Every time a robot picks up a gripper, a domed spring plunger 2.1 mm across lands on this fixed contact with about 1 N and carries 3 A at 50 V DC. The contact sits in a 1.6 mm hole through a plastic block 7.5 mm thick, 3 mm from its neighbours. With the halves closed, the plunger's free tip would lie 0.8 mm below the block's front face, and it should be pressed back by 1.2 mm. The user solders an AWG 22 wire to the rear, where 5 mm of depth is free. With twenty in each tool changer, 6,000 are needed a year.

Pressing the plunger back by 1.2 mm puts the contact's top 0.4 mm above the block, and that is the head's height. The head is 2 mm across, which leaves 1 mm of air to the next one. Its top is a low crown, so the dome meets a smooth surface without an edge.

I turn it from C360 brass, which cuts cleanly at this size, and plate it with gold over nickel for a contact that stays low in resistance under 1 N.

The knurled shank stands at 1.62 mm in the 1.6 mm hole, and the contact is pressed in from the front until its head stops it. The solder cup behind is 1.55 mm across, so it passes through the hole first. It is 4 mm long, with a 0.9 mm bore 2.2 mm deep for the wire. Its ring of metal is 1.25 mm², so 3 A means 2.4 A/mm².

The model, in build123d:

```python
"""Contact. Fixed contact with a low crown, a knurled shank and a solder cup; z = 0 under its head."""

from math import radians, tan
from build123d import *

EDGE = 0.3  # edge break and lead-in
DRILL_POINT = 140
CONTACT_BLOCK_H = 7.5
CONTACT_HEAD_D, CONTACT_HEAD_H, CONTACT_TOP_D, CONTACT_CROWN = 2, 0.4, 0.8, 1.2
CONTACT_HOLE_D, CONTACT_GRIP = 1.6, 0.02  # the knurl stands above this
CUP_D, CUP_L, CUP_BORE, CUP_DEPTH = 1.55, 4, 0.9, 2.2  # solder cup for AWG 22 wire


def downward(x, y, z):
    return Location((x, y, z), (180, 0, 0))


def section(points, rounds=()):
    """Half section through the axis, from (radius, height) points; rounds: (point, fillet radius)."""
    with BuildSketch(Plane.XZ) as half:
        with BuildLine():
            Polyline(*points, close=True)
        make_face()
        for point, radius in rounds:
            fillet(half.vertices().sort_by_distance((*point, 0))[0], radius)
    return half.sketch


def point_length(d):
    return d / 2 / tan(radians(DRILL_POINT / 2))


def drilled(d, depth, mouth=None):
    """Blind hole with its drill point, and a 90 degree lead-in of diameter mouth."""
    if mouth:
        CounterSinkHole(d / 2, mouth / 2, depth, 90)
    else:
        Cylinder(d / 2, depth, align=(Align.CENTER, Align.CENTER, Align.MAX), mode=Mode.SUBTRACT)
    with Locations((0, 0, -depth)):
        Cone(0, d / 2, point_length(d), align=(Align.CENTER, Align.CENTER, Align.MAX), mode=Mode.SUBTRACT)


head, shank, cup = CONTACT_HEAD_D / 2, (CONTACT_HOLE_D + CONTACT_GRIP) / 2, CUP_D / 2
end = -CONTACT_BLOCK_H - CUP_L
half = section([
    (0, CONTACT_HEAD_H), (CONTACT_TOP_D / 2, CONTACT_HEAD_H), (head, CONTACT_HEAD_H / 4), (head, 0),
    (shank, 0), (shank, EDGE - CONTACT_BLOCK_H), (cup, -CONTACT_BLOCK_H), (cup, end), (0, end),
], rounds=[((CONTACT_TOP_D / 2, CONTACT_HEAD_H), CONTACT_CROWN)])
with BuildPart() as contact:
    revolve(half, Axis.Z)
    with Locations(downward(0, 0, end)):
        drilled(CUP_BORE, CUP_DEPTH)

result = contact.part
```
